Lead batteries lie in an oil-filled polypropylene box on a deep-sea lander. Design the cover that keeps oil in and sea out, at equal pressure on both sides.

- The box ends in a flange of 142 × 486 mm, 5 mm thick, with an opening of 92 × 428 mm in its middle.
- The flange has sixteen 6.6 mm holes, 10 mm in from its edges: four evenly spaced along each short side and six along each long side, counting the corners in both.
- The seal is an O-ring of soft nitrile with a 5 mm cord. A bead of sealant round the outside seam backs it up.
- A relief valve and a bladder's neck, both M12 × 1.5, go in from the middle at 32 / 195 mm and −13 / 185 mm (across / along).
- Two polypropylene blocks under the cover hold the batteries down, and must be joined to it for good.
- Inside pressure: up to 0.1 bar above the sea.

Two a year; from a 40 °C deck to 2 °C.

The hold-down blocks decide the material: polypropylene welds to polypropylene, and the oil doesn't harm it. Two a year are routed from plate.

At 0.1 bar the oil inside the seal pushes with about 460 N, or 29 N a bolt, so strength isn't the question. The lid has to stay flat between bolts up to 93 mm apart while it squeezes the seal. It is 20 mm thick, which also gives the two M12 ports a full thread.

The seal's groove runs between the opening and the bolts, on a line of 104 × 444 mm with 12 mm corners. It is 6.35 mm wide and 3.8 deep. The cord is squeezed 1.2 mm when the lid lands on the flange, so the bolts can't crush it further. About 2.5 mm of land is left to the bolt holes.

A step of 4 × 4 mm round the lower edge takes the bead of sealant. The bead lies outside the bolts, as the 2.5 mm of land inside them has no room for it. Alone it wouldn't back up the O-ring: a leak would get round it through the sixteen 6.6 mm holes, which are 0.6 mm wider than their M6 bolts. Each bolt therefore goes in with the same sealant, enough to fill its hole and bed its head, nut and washers, and is tightened while the sealant is wet. Whenever the box has been opened, the seam and the holes are cleaned, the bolts set in fresh sealant and the bead laid anew.

The model, in CadQuery:

```python
"""Lid."""

import cadquery as cq

INCH = 25.4
CLEARANCE = {3: 3.4, 4: 4.5, 5: 5.5, 6: 6.6, 8: 9}

BOX_W = 104
BOX_L = 448
REBATE = 2
LID_T = 20
LID_W = 142
LID_L = 486
LID_EDGE = 10
BEAD_W = 4
BEAD_H = 4
GASKET_R = 12
GASKET_GROOVE_W = INCH / 4
GASKET_GROOVE_DEPTH = 3.8
LID_BOLTS = [((LID_W - 2 * LID_EDGE) * (i / 3 - 0.5), (LID_L - 2 * LID_EDGE) * (j / 5 - 0.5)) for j in range(6) for i in range(4) if i in (0, 3) or j in (0, 5)]
VALVE_AT = (32, 195)
BLADDER_AT = (-13, 185)
PORT_THREAD = 12  # threads stand at their major diameter


def gasket_line(more=0):
    return (
        cq.Workplane("XY")
        .rect(BOX_W + more, BOX_L - 2 * REBATE + more)
        .extrude(GASKET_GROOVE_DEPTH)
        .edges("|Z")
        .fillet(GASKET_R + more / 2)
    )


def make_sealant_bead():
    return (
        cq.Workplane("XY")
        .rect(LID_W, LID_L)
        .rect(LID_W - 2 * BEAD_W, LID_L - 2 * BEAD_W)
        .extrude(BEAD_H)
    )


lid = (
    cq.Workplane("XY")
    .rect(LID_W, LID_L)
    .extrude(LID_T)
    .edges("|Z")
    .fillet(1)
    .cut(make_sealant_bead())
    .cut(gasket_line(GASKET_GROOVE_W).cut(gasket_line(-GASKET_GROOVE_W)))
)

lid = (
    lid.copyWorkplane(cq.Workplane("XY", origin=(0, 0, LID_T)))
    .pushPoints(LID_BOLTS)
    .hole(CLEARANCE[6])  # the bolts are set in sealant, or a leak gets round the bead here
)
lid = (
    lid.copyWorkplane(cq.Workplane("XY", origin=(0, 0, LID_T)))
    .pushPoints([VALVE_AT, BLADDER_AT])
    .hole(PORT_THREAD)
)

result = lid
```
